A floor scrubber needs a tank for at least 26 litres of clean water with detergent. Measure from the mat it stands on, the wall in front of it and the robot's centre plane. The side walls stand 222 mm either side, a second tank begins 190 mm behind the front wall, and a steel bar lies 447 mm up. A filler neck, 90 mm outside, rises through the bar to 501 mm, on centre and 98 mm back. A 22 mm outlet pipe is welded into the floor, 114 mm to the right and 90 back. A 16 mm drain hose runs straight down, 60 mm to the left and 17 back. A level sensor presses on a flat of the left wall, 92 back and 46 up. We need 3,000 a year.

For a closed hollow body with a neck, at 3,000 a year, rotomoulding has the cheaper tool; blow moulding would need far more volume to repay its own. HDPE stands the detergent and lets the outlet pipe be welded in with hot air.

Rotomoulded sizes scatter by about 1%, over 4 mm on this width. I therefore make the body 432 mm wide, 184 deep and 441 high, which leaves 6 mm at the sides, front and top. The wall is 6 mm.

The drain hose would hit a flat front. A groove 22 mm deep lets it pass with 3 mm to spare. I repeat the groove on the other side and on the back, because four of them also stiffen the two large faces against bulging. The left wall stays flat for the sensor.

Inside, 420 by 172 by 429 mm is 31 litres; less the grooves, about 29 remain. Upright corners have 24 mm radii, so the plastic flows evenly.

The model, in FreeCAD:

```python
"""Clean tank, in the robot's coordinates: x points to its left from the centre plane, y to its rear and z up.
The mat's top is at z = 474, and the wall in front of the tank at y = -212."""

import math
import FreeCAD as App
import Part
from FreeCAD import Vector

X = Vector(1, 0, 0)
Z = Vector(0, 0, 1)
SHELF_Z = 470
MAT, TANK_WALL, TANK_X, TANK_R, TANK_TOP, NECK_TOP = 4, 6, 216, 24, 915, 975
TANK_Z = SHELF_Z + MAT
TANK_BAR_Y = -22  # the tanks meet here: the clean one holds 29 litres, and gives 26.5 down to its level sensor
CLEAN_TANK = (-206, TANK_BAR_Y, 90)  # front, rear, neck diameter
MOUTH_D = 76.2
GROOVE_X = 60
GROOVE = 22
OUTLET = (-114, -122)
FEED_PIPE_D = 22

TANK_NECK = (0, sum(CLEAN_TANK[:2]) / 2, CLEAN_TANK[2])  # the filler neck
CLEAN_PORTS = [(Vector(TANK_NECK[0], TANK_NECK[1], NECK_TOP), -Z, MOUTH_D), (Vector(*OUTLET, TANK_Z), Z, FEED_PIPE_D)]  # place, way in, diameter


def rounded(corners, grow=0.0):
    """A polygon of (u, v) or (u, v, radius) corners in the XY plane, grown all round."""
    spots = [Vector(c[0], c[1], 0) for c in corners]
    hand = math.copysign(1, sum(a.cross(b).z for a, b in zip(spots, spots[1:] + spots[:1])))
    turns = []
    for k, corner in enumerate(corners):
        a = (spots[k] - spots[k - 1]).normalize()
        b = (spots[(k + 1) % len(spots)] - spots[k]).normalize()
        tip = spots[k] + Vector(a.y + b.y, -a.x - b.x, 0) * (hand * grow / (1 + a.dot(b)))
        if corner[2:]:
            radius = corner[2] + grow * hand * math.copysign(1, a.cross(b).z)
            half = math.acos(max(-1, min(1, a.dot(b)))) / 2
            lead = radius * math.tan(half)
            middle = tip + (b - a).normalize() * (radius * (1 / math.cos(half) - 1))
            turns.append((tip - a * lead, middle, tip + b * lead))
        else:
            turns.append((tip,))
    edges = []
    for turn, after in zip(turns, turns[1:] + turns[:1]):
        if turn[1:]:
            edges.append(Part.Arc(*turn).toShape())
        if (turn[-1] - after[0]).Length > 1e-5:
            edges.append(Part.LineSegment(turn[-1], after[0]).toShape())
    return Part.Face(Part.Wire(edges))


def both_sides(half):
    """The corners of an outline that is symmetric about u = 0."""
    return [*half, *((-c[0], *c[1:]) for c in reversed(half) if c[0])]


def rod(at, way, d, length):
    """A cylinder from a point along a direction."""
    return Part.makeCylinder(d / 2, length, at, way)


def turned(profile):
    """A solid of revolution about z from (radius, z) corners."""
    face = rounded(profile)
    face.rotate(Vector(0, 0, 0), X, 90)
    return face.revolve(Vector(0, 0, 0), Z, 360)


def tank_neck(neck, inset):
    x, y, d = neck
    top = TANK_TOP - inset
    shape = turned([(0, top - 9), (d / 2 + 3.5, top - 9), (d / 2 + 3.5, top), (d / 2 - inset, top, 3 + inset), (d / 2 - inset, NECK_TOP - inset), (0, NECK_TOP - inset)])
    return shape.translated(Vector(x, y, 0))


def clean_body(inset=0.0):
    """Two upright grooves stiffen its front, and two its back; the drain hose runs down one in front."""
    front, rear, _ = CLEAN_TANK
    groove = [(-27, 0, 14), (-11, GROOVE, 8), (11, GROOVE, 8), (27, 0, 14)]
    half = [*((GROOVE_X + u, front + v, r) for u, v, r in groove), (TANK_X, front, TANK_R), (TANK_X, rear, TANK_R), *((GROOVE_X - u, rear - v, r) for u, v, r in groove)]
    outline = rounded(both_sides(half), -inset).translated(Vector(0, 0, TANK_Z + inset))
    body = outline.extrude(Vector(0, 0, TANK_TOP - TANK_Z - 2 * inset))
    body = body.makeFillet(TANK_R / 2 - inset, [e for e in body.Edges if e.BoundBox.ZLength < 1])
    return body.fuse(tank_neck(TANK_NECK, inset)).removeSplitter()


tank = clean_body().cut(clean_body(TANK_WALL))
for at, way, d in CLEAN_PORTS:
    tank = tank.cut(rod(at - way, way, d, 10))

result = tank.removeSplitter()
Part.show(result)
```
